Please draw the panel that closes the rear of a saddle hood on a laser cutter. Behind it sit gas valves that the buyer's fitter must reach.

Take x from the hood's middle and z from the lower rear edge of the hood's sides.
- The sides' outer faces are at x ±140. Their rear edges are flush with two 15 mm thick cheeks centred on x ±130.5, which stand from z 5 to 145.
- The cheeks have M5 threads in their rear edges at z 30 and 110.
- The lid's underside is at z 253, and the lid overhangs the rear edges by 2 mm.
- The valve block comes within 2 mm of the rear edges, from x -20 to 70 and z 150 to 180.

It sees dust and 0.8 g of acceleration, but no other load. 100 needed each year.

The panel carries only itself and the hood's sides back its edges, so it needs no folds. Flat, it also stays clear of the valves 2 mm away. It is 2 mm 5052 aluminium, laser cut and powder coated. The 2 mm matches the lid's overhang, so the lid covers the top edge exactly.

It measures 280 x 253 mm: the full width over the hood's sides, and from their lower edge up to the lid. The rear edges of the sides back it along its height.

Four 5.5 mm holes meet the threads in the cheeks at x ±130.5. The upper 108 mm, above the cheeks, has no screws; it rests against the sides and carries only its own weight, about 0.4 kg for the whole panel. Four screws out and the valves are open to the fitter.

The model, in build123d:

```python
"""Hood back. z = 0 lies 125 below the lower rear edge of the hood's sides; y = 0 is the plane of their rear edges."""

from build123d import *

SHEET = 2
SADDLE_W = 276
CHEEK_T = 15
CHEEK_X = (SADDLE_W - CHEEK_T) / 2
CHEEK_BACK_SCREWS = (155, 235)
HOOD_TOP = 380
HOOD_STEP = (25, 125)
CLEAR = {3: 3.4, 4: 4.5, 5: 5.5, 6: 6.6, 8: 9, 10: 11, 12: 13.5}
RIGHT = (1, 0, 0)
FRONT = (0, -1, 0)
SIDES = (-1, 1)
CUT = Mode.SUBTRACT
ACROSS_Y = Plane((0, 0, 0), RIGHT, FRONT)  # sketches in x and z

with BuildPart() as back:
    with BuildSketch(ACROSS_Y):
        with Locations((0, (HOOD_STEP[1] + HOOD_TOP - SHEET) / 2)):
            RectangleRounded(SADDLE_W + 2 * SHEET, HOOD_TOP - SHEET - HOOD_STEP[1], 2)
        with Locations(*[(side * CHEEK_X, z) for side in SIDES for z in CHEEK_BACK_SCREWS]):
            Circle(CLEAR[5] / 2, mode=CUT)
    extrude(amount=-SHEET)

result = back.part
```
